Wanted: one part that insulates either end of a 200 V stator stack and shapes its coils. Two to a motor, 24,000 a year. Datum: the stack's end face and axis.

- Stack: bore 30 mm; twelve teeth 3.6 mm wide, the first at 15°; slots from 15.9 to 22 mm out, measured along the tooth, with mouths 2.2 mm wide; holes of 1.6 mm on a 23.2 mm radius at 15, 135, 225 and 345°. Slot paper 0.2 mm thick runs on through this part, and so does the 0.25 mm paper wedge that is pushed in to shut each mouth after winding.
- Coils lie from 16.45 to 21.8 mm radius. Their heads, which lie on this part, are 1.6 mm thick at the inner end and 3.1 mm at the outer.
- At the rear end, two 0.6 mm pins per tooth, 5.5 mm long, 22.65 mm out and 1.4 mm to each side, take the wire ends. A circuit board rests there, with 1.4 mm notches on a 23.45 mm radius at 0, 120 and 270°.
- Room: 49 mm outside diameter; 5.8 mm high within 17 mm radius, 8.5 mm beyond. A 29.2 mm rotor passes through.
- Insulation class F, 155 °C.

Class F heat and thin walls lead to PPS-GF40, injection moulded. The mould parts on the face that lies on the stack.

The floor is 2.2 mm thick and follows the teeth, with the slots open for the paper. An outer wall up to 5.6 mm stands 3.4 mm above the floor, so it backs the full 3.1 mm of the coil heads on both sides of each tooth. Twelve inner guards, up to 4.8 mm, keep the wire out of the rotor's bore.

Each tooth has a gate in the wall, 4.8 mm wide and 1.2 mm deep, which leaves 2.2 mm of wall there. The wire ends pass through it to their pins, below the board that rests on the wall. The pins are held 2.6 mm deep.

Three 1.5 mm pegs locate the part on the stack, at uneven angles so that it fits one way only. Three more, 1.3 mm across and 2.2 mm high, guide the board before its holes meet the pins. Each of these three has a flat on its inner side, 22.9 mm from the axis: a fully round peg would overhang the inside of the wall by 0.09 mm, an undercut that the mould couldn't release. The outside is 48.4 mm and the bore 30.3 mm.

The part in CadQuery (millimetres):

```python
"""End insulator. Origin on the end of the stack. The coils are wound between its outer wall and its twelve guards; the insulator at the rear end bears the pins and the circuit board."""

from math import cos, radians, sin, tan
import cadquery as cq

seam = 0.3
pocket_draft = 3
teeth, first_tooth = 12, 15
stator_bore = 30
tooth_w, tip_back, slot_floor, slot_mouth = 3.6, 15.9, 22, 2.2
peg_r = 23.2
peg_d = 1.5
peg_h = 2
peg_angles = (15, 135, 225)
liner_t = 0.2
liner_play = 0.05
wedge_t, wedge_play = 0.25, 0.1
insulator_t, insulator_h, insulator_od, insulator_id, guard_h = 2.2, 5.6, 48.4, 30.3, 4.8
gate_w, gate_h = 4.8, 1.2  # a coil's ends reach their two pins through a gate in the insulator's wall
pin_x = 22.65
pin_y = 1.4
pin_d = 0.6
pin_depth = 2.6
ring_peg_r = 23.45
ring_peg_d = 1.3
ring_peg_h = 2.2
ring_peg_flat = 22.9  # from the axis; keeps the pegs from overhanging the wall's inside corners
ring_peg_angles = (0, 120, 270)
coil_in, coil_out = tip_back + liner_t + wedge_t + wedge_play, slot_floor - liner_t
window_w = tooth_w + 2 * liner_t


def polar(r, angle):
    return r * cos(radians(angle)), r * sin(radians(angle))


def lean(height, draft):
    return height * tan(radians(draft))


def turned(x, y, angle):
    c, s = polar(1, angle)
    return x * c - y * s, x * s + y * c


pegs = [polar(peg_r, angle) for angle in peg_angles]
ring_pegs = [polar(ring_peg_r, angle) for angle in ring_peg_angles]
tooth_angles = [first_tooth + 360 * k / teeth for k in range(teeth)]
coil_pins = [(pin_x, -pin_y), (pin_x, pin_y)]  # start and finish of the coil on +X
terminals = [turned(x, y, angle) for angle in tooth_angles for x, y in coil_pins]


def level(z):
    return cq.Workplane("XY", origin=(0, 0, z))


def on_tooth(x, y):
    """A place given along and across the tooth on the slot's -Y side, in the coordinates of the slot on +X."""
    return turned(x, y, -180 / teeth)


def mirrored(half):
    return [*half, *[(x, -y) for x, y in reversed(half) if y]]


def slot_corners(inset=0, start=stator_bore / 2 - 1):
    """Corners of the slot on +X, from its mouth round to its mouth; inset narrows it, and a negative one widens it, here by the paper's play."""
    c, s = polar(1, 180 / teeth)
    lip, side, back, floor = slot_mouth / 2 - inset, tooth_w / 2 + inset, tip_back + inset, slot_floor - inset
    return mirrored([(start, -lip), ((back - lip * s) / c, -lip), on_tooth(back, side), on_tooth(floor, side), (floor / c, 0)])


def across_flats(r):
    """Diameter over the corners of a polygon with a side for each tooth, its flats at r from the axis."""
    return 2 * r / cos(radians(180 / teeth))


corners = slot_corners(-liner_play)
slot = cq.Sketch().polygon([*corners, corners[0]])
wall_h, guard_t = insulator_h - insulator_t, coil_in - insulator_id / 2

wall = cq.Workplane(
    obj=cq.Solid.makeCone(insulator_od / 2, insulator_od / 2 - lean(wall_h, 1), wall_h, pnt=cq.Vector(0, 0, insulator_t))
).cut(
    level(insulator_h)
    .polygon(teeth, across_flats(slot_floor + liner_play + lean(wall_h, 1)))
    .extrude(-wall_h, taper=1)
)
base = (
    level(0)
    .circle(insulator_od / 2)
    .circle(insulator_id / 2)
    .extrude(insulator_t)
    .cut(level(0).polarArray(0, 0, 360, teeth).placeSketch(slot).extrude(insulator_t))
)
guards = (
    level(insulator_t)
    .polarArray(coil_in - guard_t / 2, first_tooth, 360, teeth)
    .rect(guard_t, window_w)
    .extrude(guard_h - insulator_t, taper=1)
)
sills = (
    level(insulator_t)
    .polarArray(coil_out + 0.5, first_tooth, 360, teeth)
    .rect(1, window_w)
    .extrude(wall_h - gate_h, taper=1)
)
gates = (
    level(insulator_h)
    .polarArray(pin_x, first_tooth, 360, teeth)
    .rect(gate_w, gate_w)
    .extrude(-gate_h, taper=pocket_draft)
)
pin_holes = level(insulator_h - gate_h).pushPoints(terminals).circle(pin_d / 2).extrude(-pin_depth)
upper_pegs = (
    level(insulator_h)
    .pushPoints(ring_pegs)
    .circle(ring_peg_d / 2)
    .extrude(ring_peg_h)
    .faces(">Z")
    .edges()
    .chamfer(seam)
    .cut(
        level(insulator_h)
        .transformed(rotate=(0, 0, 180 / teeth))
        .polygon(teeth, across_flats(ring_peg_flat))
        .extrude(ring_peg_h)
    )
)
lower_pegs = level(0).pushPoints(pegs).circle(peg_d / 2).extrude(-peg_h)

result = (
    base.union(wall)
    .union(guards)
    .union(sills)
    .cut(gates)
    .cut(pin_holes)
    .union(upper_pegs)
    .union(lower_pegs)
)
```
